The milling spindle sits in a quill that slides up and down in an iron housing. Something must stop the quill from turning and end its stroke at both ends.

- Datum: the housing's flat back face. The quill's axis is parallel to it, 77 mm in front; the quill is 110 mm in diameter.
- The quill has a keyway facing the back, 12 wide, 6 deep and 174 long, with round ends.
- Stroke: 150 mm.
- The housing can be cut to suit, within an area 40 wide and 70 high on the back face.
- A flat plate covers that face, so nothing may stand out of it.
- Spindle torque reaches 110 N m near stall.
- Greased, with little play. 20 a year.

I make one piece with two jobs: a tongue that runs in the quill's keyway, and a head that anchors it in the housing's back. It is milled from C45, tongue and head from one zero, and blackened.

The keyway is 174 long and the stroke 150, so the tongue is 24 long. Its ends are round like the keyway's, and it is 0.05 mm under size in width and length to slide. It reaches 27.5 mm from the back face, which puts it 5.5 deep in the keyway and 0.5 off the bottom.

At a radius of about 52 mm, 110 N m is 2.1 kN. The straight flank bears over 12 x 5.1 mm, because the round quill falls away beside the keyway, so the pressure is 34 MPa.

The head is 60 x 24 x 9 with round ends, let in flush. Two M5 screws, 42 apart, are sunk 5 mm, so their heads stay under the cover plate.

The model, in CadQuery:

```python
"""Quill key."""

import cadquery as cq

BOTH = (-1, 1)
RUNNING = 0.05  # taken off the shaft of a running fit
METRIC = {4: (0.7, 3.3, 4.5, 8), 5: (0.8, 4.2, 5.5, 9), 6: (1, 5, 6.6, 11), 8: (1.25, 6.8, 9, 14),
          10: (1.5, 8.5, 11, 18), 12: (1.75, 10.2, 13.5, 20), 16: (2, 14, 17.5, 28)}

HOUSING_BACK = 77
QUILL_D = 110
GUIDE_W = 12
GUIDE_L = 24
GUIDE_DEPTH = 6
GUIDE_HEAD_W, GUIDE_HEAD_L, GUIDE_HEAD_T, GUIDE_BOLT, GUIDE_SUNK = 24, 60, 9, 21, 5
GUIDE_REACH = HOUSING_BACK - QUILL_D / 2 + GUIDE_DEPTH - 0.5
GUIDE_SCREWS = [(s * GUIDE_BOLT, 0) for s in BOTH]

tongue = cq.Workplane("XY").slot2D(GUIDE_L - RUNNING, GUIDE_W - RUNNING).extrude(GUIDE_REACH)

key = (
    cq.Workplane("XY")
    .slot2D(GUIDE_HEAD_L, GUIDE_HEAD_W)
    .extrude(GUIDE_HEAD_T)
    .union(tongue)
    .faces("<Z")
    .workplane(origin=(0, 0, 0))
    .pushPoints(GUIDE_SCREWS)
    .cboreHole(METRIC[5][2], METRIC[5][3], GUIDE_SUNK, GUIDE_HEAD_T)
)

result = key
```
